A portable equipment case measures 400 × 336 mm on its large faces, and this part closes one of them, front or back; 1,200 are needed a year. Aluminium angles 1.2 mm thick wrap all four edges from outside, the side walls are glued to its inner face, and 3 mm rivets hold steel corners and straps 26 mm in from the case's outside, at the four corners and at the middle of each side. When the case lies flat a second one, 7.1 kg when packed, may be put on top, and the outside gets knocks and damp hands.

The panel fills the frame of angles: 400 − 2 × 1.2 = 397.6 mm by 333.6 mm. Its edges are then covered all round, which protects the part of plywood that chips and takes up water first.

Plywood 4 mm thick is light and takes rivets and glue. As a check without any help from the case's contents, I put 70 N at mid-span over 326 mm. The section through the two side holes gives 70 × 326 / 4 / (391 × 4² / 6) = 5.5 MPa, a small part of what plywood bears.

Eight 3.2 mm holes clear the rivets. Their pattern is symmetrical both ways, so one panel serves front and back and cannot be fitted wrongly. Holes and outline are cut in one set-up on the router. The side walls are glued on while the wood is bare, since on paint their glue would hold only as well as the paint does; paint then seals the surface, before the angles go on.

The model, in build123d:

```python
"""Face panel."""

from build123d import *

CASE_W = 400
CASE_H = 336
PANEL_T = 4
ALU_T = 1.2
RIVET_HOLE = 3.2
RIVET_IN = 26
CUT = Mode.SUBTRACT


def pair(x, y):
    return [(x, y), (-x, y)]


def four(x, y):
    return [(x, y), (-x, y), (-x, -y), (x, -y)]


def block(x0, x1, y0, y1, z0, z1, mode=Mode.ADD):
    with Locations(((x0 + x1) / 2, (y0 + y1) / 2, (z0 + z1) / 2)):
        Box(abs(x1 - x0), abs(y1 - y0), abs(z1 - z0), mode=mode)


def rod(d, z0, z1, at=((0, 0),), mode=Mode.ADD, axis="z"):
    """Round bosses or holes along an axis; at lists their places on the two other axes, in the order x, y, z."""
    mid = (z0 + z1) / 2
    with Locations(*({"x": (mid, a, b), "y": (a, mid, b), "z": (a, b, mid)}[axis] for a, b in at)):
        Cylinder(d / 2, abs(z1 - z0), rotation={"x": (0, 90, 0), "y": (90, 0, 0), "z": (0, 0, 0)}[axis], mode=mode)


LONG_WALL = CASE_W - 2 * ALU_T


def panel(width, y0, y1, holes):
    with BuildPart() as part:
        block(-width / 2, width / 2, y0, y1, 0, PANEL_T)
        rod(RIVET_HOLE, 0, PANEL_T, holes, CUT)
    return part.part


x, y = CASE_W / 2 - RIVET_IN, CASE_H / 2 - RIVET_IN

result = panel(LONG_WALL, -CASE_H / 2 + ALU_T, CASE_H / 2 - ALU_T, [*four(x, y), *pair(x, 0), (0, y), (0, -y)])
```
